Inside an ion pump, the anode needs an electrical link to the pin of its high-voltage feedthrough. Take the pin's tip, on the pin's axis, as datum.

- The pin's tail is 1.5 mm across and runs 5 mm from the tip toward the end wall, where a 3.5 mm shoulder begins.
- The anode's strap has a flat outer face 18.5 mm above the axis, 12 mm wide. It is flat from 5.5 mm behind the tip. An earthed shield starts 15.5 mm behind the tip, 22.5 mm above the axis.
- The earthed end wall is 6 mm in front of the tip, with a 9 mm opening round the pin.

The link carries milliamps at up to 7 kV and stays 2.5 mm or more from earthed metal. The anode can shift 0.3 mm either way along the pin's axis, and this must not strain the pin's ceramic seal. It lives in ultra-high vacuum and is baked at 300 °C. Yearly need: 1,000.

Current is no problem at a few milliamps; the lead has to give way when the anode moves. I make it a ribbon of 316L, 3 x 0.5 mm, laser cut and bent twice into a Z.

The foot lies along the pin's tail for 4 mm and stops 1 mm short of the shoulder. The upright rises beside the strap's end, and a 14 mm tab runs back over the strap, with about 8.5 mm on its flat face. Both ends are spot welded, which the thin ribbon suits and which needs no screw or flux in the vacuum.

The upright is the spring. A 0.3 mm shift along the axis loads the pin with at most 12 x 193,000 x 0.031 x 0.3 / 17.75³ = 4 N. The ribbon may take a slight set at that travel, which only lowers the force. Ribbon of 1 mm would be eight times as stiff.

The tab's end stops 1.5 mm short of the shield in plan and 3.5 mm below its rim, so the gap stays above 2.5 mm.

The model, in build123d:

```python
"""Anode lead. A cranked ribbon from pin to strap: it gives, so the anode puts little load on the seals.

The origin is above the pin's tip, on top of its tail: 0.75 mm above the pin's axis. x runs away from the end wall, z up to the strap.
"""

from build123d import *

CELL_D = 17
ROWS = 2
SHEET_T = 1.5
STRAP_Z = ROWS * CELL_D / 2 + SHEET_T
LEAD_W = 3
LEAD_T = 0.5
LEAD_BEND = 0.5
LEAD_LAP = 4
LEAD_TAB = 14
TAIL_D = 1.5
LEAD_RISE = STRAP_Z - TAIL_D / 2

with BuildPart() as p:
    with BuildSketch(Plane.XZ.shift_origin((0, 0, LEAD_T / 2))):
        with BuildLine():
            FilletPolyline((-LEAD_LAP, 0), (0, 0), (0, LEAD_RISE), (LEAD_TAB, LEAD_RISE), radius=LEAD_BEND + LEAD_T / 2)
        trace(line_width=LEAD_T)
    extrude(amount=LEAD_W / 2, both=True)

result = p.part
```
